Mud and stones thrown up by a handler's front tyre must not reach the cab or lamps. Each machine needs two guards, 600 a year, and one shape should serve both sides.

Datum: centre of the support's flat top face.
- The support is 200 mm long in the driving direction and reaches at least 200 mm to each side. It has four M8 threads, at 60 mm fore and aft and 130 mm left and right.
- The tyre is 405 mm wide and 1,076 mm across. Its centre is 280 mm ahead, 842 mm below and 65 mm outboard. When the axle rocks, the tyre rises to 149 mm below the datum.
- A lamp tube stands 710 mm ahead, the cab 155 mm behind.
- The body line is 265 mm outboard.
- Outdoors all year, with knocks from stones and pressure washing.
- Special tooling must stay cheap.

A tough plastic shell suits stones and washing, and 600 a year does not pay for an injection mould. I vacuum-form it from 6 mm HDPE sheet on a single-sided tool, which leaves a wall of about 4.2 mm.

The tool sets the shape. The sides lean 4 degrees so that the shell releases, the inside edges have 15 mm radii, and the underside is open. The inside is 520 mm wide, which covers the tyre but for its outer 8 mm and stays within the body line.

The roof is flat from about 170 mm ahead of the datum to 105 mm behind it, so the whole support bears on it. Further forward it slopes down gently, and it ends 695 mm ahead, short of the lamp tube. The lower edge lies 115 mm below the datum, 34 mm above the tyre's highest position.

The shell alone would not keep all the mud off the cab. The tyre reaches 258 mm behind the datum and the shell only 139 mm, so mud from the tyre's rear would strike the cab's sloping underside. The guard on the cab's side therefore carries an apron of 5 mm rubber sheet, 520 mm wide and 610 mm long. It runs from the outside of the rear wall close along that underside to the front beam under the cab, 540 mm behind the datum and 500 mm below it. Four M6 screws with large washers and lock nuts hold it to the wall. Their heads face the cab and end 7 mm short of it. Straps round that beam hold the apron's rear end, or it would hang onto the tyre. Apron and straps are fitted before the cab is set down. They are cut from stock and need no tool; the model below is the shell, with the apron's holes.

Four 9 mm holes take the M8 screws, and four 7 mm holes in the rear wall take the apron's. The shell is symmetrical about its centre line, so left and right are the same part; on the side without the cab the apron's holes stay empty.

The part in FreeCAD (millimetres):

```python
"""Front mudguard."""

import math

import FreeCAD as App
import Part
from FreeCAD import Vector

GUARD_W = 520
FRONT_GUARD = (4.2, [(-690, -115), (-665, -70, 80), (-280, 0, 1200), (125, 0, 20), (135, -115)])  # wall, side view
GUARD_SCREWS = [(x, y) for x in (-60, 60) for y in (-130, 130)]
APRON_SCREWS = [(y, -90) for y in (-225, -75, 75, 225)]  # y, z in the rear wall; used on the cab's side


def plate(thick, corners):
    """A side view drawn out to both sides of the XZ plane; a third number rounds that corner."""
    points = [Vector(c[0], -thick / 2, c[1]) for c in corners]
    part = Part.Face(Part.makePolygon(points + points[:1])).extrude(Vector(0, thick, 0))
    for x, z, radius in [c for c in corners if len(c) > 2]:
        corner = Vector(x, 0, z)
        edge = min(part.Edges, key=lambda e: e.CenterOfMass.distanceToPoint(corner))
        part = part.makeFillet(radius, [edge])
    return part


def mudguard_inside(profile):
    """It has this side view; z = 0 lies on the support's top face and -x points ahead."""
    drop = profile[0][1]
    start, end = profile[0][0] - 10, profile[-1][0] + 10
    top = 10  # above the side view
    half_top = GUARD_W / 2 - (top - drop) * math.tan(math.radians(4))

    # The sides lean inward by 4 degrees from the lower edge up
    points = [
        Vector(start, y, z)
        for y, z in [(-GUARD_W / 2, drop), (GUARD_W / 2, drop), (half_top, top), (-half_top, top)]
    ]
    section = Part.Face(Part.makePolygon(points + points[:1])).extrude(Vector(end - start, 0, 0))

    inside = plate(GUARD_W + 20, profile).common(section).Solids[0]
    edges = [
        e for e in inside.Edges
        if abs(e.CenterOfMass.y) > GUARD_W / 4 and e.CenterOfMass.z > drop + 1
    ]
    return inside.makeFillet(15, edges)


def mudguard(wall, profile):
    screws = [Part.makeCylinder(4.5, 20, Vector(x, y, -10)) for x, y in GUARD_SCREWS]
    apron_screws = [
        Part.makeCylinder(3.5, 40, Vector(profile[-1][0] - 20, y, z), Vector(1, 0, 0))
        for y, z in APRON_SCREWS
    ]
    inside = mudguard_inside(profile).Solids[0]
    bottom = min(inside.Faces, key=lambda f: f.CenterOfMass.z)
    shell = inside.makeThickness([bottom], wall, 0.0001, True, False, 0, 2)  # 2: sharp joins
    return shell.cut(screws + apron_screws)


result = mudguard(*FRONT_GUARD)
Part.show(result)
```
